Behind a welding robot's elbow hang a wire feeder and its rail, 9 kg together, and this piece carries them from a milled pad on the elbow. From the centre of the pad's four M6 threads (44 mm along the arm, 52 mm across), the pad ends 60 mm to the rear, the rail lies on top with four M6 screws at 64 and 88 mm, 33 mm either side, and a hose bracket hangs below from two M5 screws at 103 mm, 5 and 39 mm to one side; the weight acts at 203 mm. The arm accelerates hard, spatter falls on it, and 300 are needed a year.

Everything here lies in two parallel planes, so a flat plate does: 148 × 104 × 8 mm of 6061-T6, laser cut, tapped, tumbled and anodised. Aluminium, because the elbow has to lift it.

The thickness comes from the threads. Rail and bracket screw straight into the plate, and 8 mm gives M6 a grip of 1.3 diameters, so no nuts are needed.

The rail's threads lie just behind the pad and ahead of the bracket's foot, so their screw tips meet nothing. Across the first pair, the weight at rest bends the plate with 9 × 9.81 × 0.139 = 12.3 N m, or about 13 MPa. That leaves the alloy a factor of some twenty for hard stops. Four 6.6 mm holes take the pad's screws, and the corners are rounded to 8 mm.

CAD program (build123d, mm):

```python
"""Feeder plate. It lies on the pad at z = 0; x runs to the rear, from 14 mm ahead of the centre of the pad's four threads."""

import math
from functools import cache
from typing import NamedTuple
from build123d import *

LEAD_IN = 0.5
PITCH = {3: 0.5, 4: 0.7, 5: 0.8, 6: 1, 8: 1.25, 10: 1.5, 12: 1.75}
CLEAR = {3: 3.4, 4: 4.5, 5: 5.5, 6: 6.6, 8: 9, 10: 11, 12: 13.5}


class Seat(NamedTuple):
    """A stepped bore under a face. Steps: (diameter, depth), with True added for an H7 seat, which has a lead-in. Depth 0 only faces it."""
    face: Plane
    steps: list
    over: float = 7  # how far above the face the cut begins


class Holes(NamedTuple):
    """Like holes under a face; sink: (diameter, depth) of a counterbore or spot face."""
    face: Plane
    at: list
    d: float
    depth: float
    pitch: float = 0  # tapped
    sink: tuple = ()
    over: float = 0
    through: bool = False
    reamed: bool = False


class Flat(NamedTuple):
    """A milled face inside an outline of rounds."""
    face: Plane
    rounds: list
    over: float = 7


def facing(way, x=0, y=0, z=0):
    """A face at x, y, z that looks along way."""
    normal = Vector(*(float(way[0] + "1") * (way[1] == axis) for axis in "XYZ"))
    return Plane((x, y, z), (0, 1, 0) if way[1] == "X" else (1, 0, 0), normal)


def grid(across, high, x=0, y=0):
    return [(x + i * across / 2, y + j * high / 2) for i, j in ((-1, -1), (1, -1), (1, 1), (-1, 1))]


def tapped(face, at, thread, depth, **more):
    return Holes(face, at, thread, depth, PITCH[thread], **more)


def turned(profile, plane=Plane.XY):
    """The solid that a closed profile of (radius, height) gives about the plane's normal."""
    points = [p for p, q in zip(profile, [*profile[1:], profile[0]]) if p != q]
    section = Face(Wire.make_polygon([plane.from_local_coords((r, 0, h)) for r, h in points]))
    return Solid.revolve(section, 360, Axis(plane.origin, plane.z_dir))


def tangents(rounds):
    """For each round (x, y, radius; negative for a hollow), the directions in which an outline meets and leaves it, anticlockwise."""
    leaves = []
    for (x0, y0, r0), (x1, y1, r1) in zip(rounds, [*rounds[1:], rounds[0]]):
        leaves.append(math.atan2(y1 - y0, x1 - x0) - math.acos((r0 - r1) / math.hypot(x1 - x0, y1 - y0)))
    return [(a, a + math.copysign((b - a) * math.copysign(1, r) % math.tau, r)) for a, b, (_, _, r) in zip([leaves[-1], *leaves], leaves, rounds)]


def outline(rounds, plane=Plane.XY, inset=0):
    """Arcs and their tangents, drawn round the rounds like a belt."""
    arcs = [[plane.from_local_coords((x + (r - inset) * math.cos(t), y + (r - inset) * math.sin(t))) for t in (a, (a + b) / 2, b)] for (x, y, r), (a, b) in zip(rounds, tangents(rounds))]
    return Wire([edge for arc, after in zip(arcs, [*arcs[1:], arcs[0]]) for edge in (Edge.make_three_point_arc(*arc), Edge.make_line(arc[2], after[0]))])


def block(x0, x1, y0, y1, r):
    return [(x0 + r, y0 + r, r), (x1 - r, y0 + r, r), (x1 - r, y1 - r, r), (x0 + r, y1 - r, r)]


def prism(rounds, plane, low, high, inset=0):
    return Solid.extrude(Face(outline(rounds, plane.offset(low), inset)), plane.z_dir * (high - low))


def cutters(*features):
    """What the tools take away for these features."""
    solids = []
    for f in features:
        if isinstance(f, Flat):
            solids.append(prism(f.rounds, f.face, 0, f.over))
        elif isinstance(f, Seat):
            profile, top = [(0, f.over)], f.over
            for d, depth, *fit in f.steps:
                profile += [(d / 2 + LEAD_IN, top), (d / 2, top - LEAD_IN)] if fit else [(d / 2, top)]
                profile.append((d / 2, top := -depth))
            solids.append(turned([*profile, (0, top)], f.face))
        else:
            mouth = [(f.sink[0] / 2, f.over), (f.sink[0] / 2, -f.sink[1]), (f.d / 2, -f.sink[1])] if f.sink else [(f.d / 2, f.over)]
            core, end = round(f.d - f.pitch, 1) / 2, f.depth + (0 if f.through else 3 * f.pitch)
            foot = [(core, -f.depth), (core, -end)] if end > f.depth else []
            hole = turned([(0, f.over), *mouth, (f.d / 2, -f.depth), *foot, (0, -end)])
            solids += [f.face.location * Pos(x, y) * hole for x, y in f.at]
    return solids


FEEDER_PAD_SCREWS = grid(44, 52, 14)


def top(z):
    return facing("+Z", z=z)


class Sheet(NamedTuple):
    """A flat, its bends (x, y of any point on the line, direction of the flange; all fold up 90 degrees) and the holes drilled after."""
    flat: Sketch
    thick: float
    bends: list = []
    drilled: list = []


K_FACTOR = 0.43


def bend_radius(thick):
    return 1.5 * thick


def allowance(thick):
    return math.pi / 2 * (bend_radius(thick) + K_FACTOR * thick)


def pierced(rounds, *holes, slots=()):
    """A flat inside an outline or a diameter, with holes (diameter, places) and M4 slots along x."""
    with BuildSketch() as flat:
        if isinstance(rounds, list):
            add(Face(outline(rounds)))
        else:
            Circle(rounds / 2)
        for d, places in holes:
            with Locations(*places):
                Circle(d / 2, mode=Mode.SUBTRACT)
        if slots:
            with Locations(*slots):
                SlotCenterToCenter(4, CLEAR[4], mode=Mode.SUBTRACT)
    return flat.sketch


def threads_in(thick, places, thread):
    return tapped(top(thick), places, thread, thick, through=True)


RAIL_SCREWS = grid(24, 66, 90)  # between the elbow's pad and the hose bracket's foot, so that their tips are free
HOSE_BRACKET_SCREWS = grid(0, 34, 117, 22)[1:3]


@cache
def feeder_plate():
    return Sheet(pierced(block(-22, 126, -52, 52, 8), (CLEAR[6], FEEDER_PAD_SCREWS)), 8, drilled=[threads_in(8, RAIL_SCREWS, 6), threads_in(8, HOSE_BRACKET_SCREWS, 5)])


sheet = feeder_plate()

t = sheet.thick
with BuildPart() as part:
    extrude(sheet.flat, amount=t, dir=(0, 0, 1))
    for x, y, heading in sheet.bends:
        way = Vector(1, 0).rotate(Axis.Z, heading)
        start, end = (Plane(Vector(x, y) + way * allowance(t) * k, z_dir=way) for k in (-0.5, 0.5))
        axis = Axis(start.origin + Vector(0, 0, t + bend_radius(t)), way.cross(Vector(0, 0, 1)))
        flange = part.part.split(end, Keep.TOP).translate(-way * allowance(t)).rotate(axis, 90)
        split(bisect_by=start, keep=Keep.BOTTOM)
        revolve(part.faces().filter_by(start).sort_by(Axis(start.origin, way))[-1], axis, 90)
        add(flange)
    for holes in sheet.drilled:
        add(cutters(holes), mode=Mode.SUBTRACT)

result = part.part
```
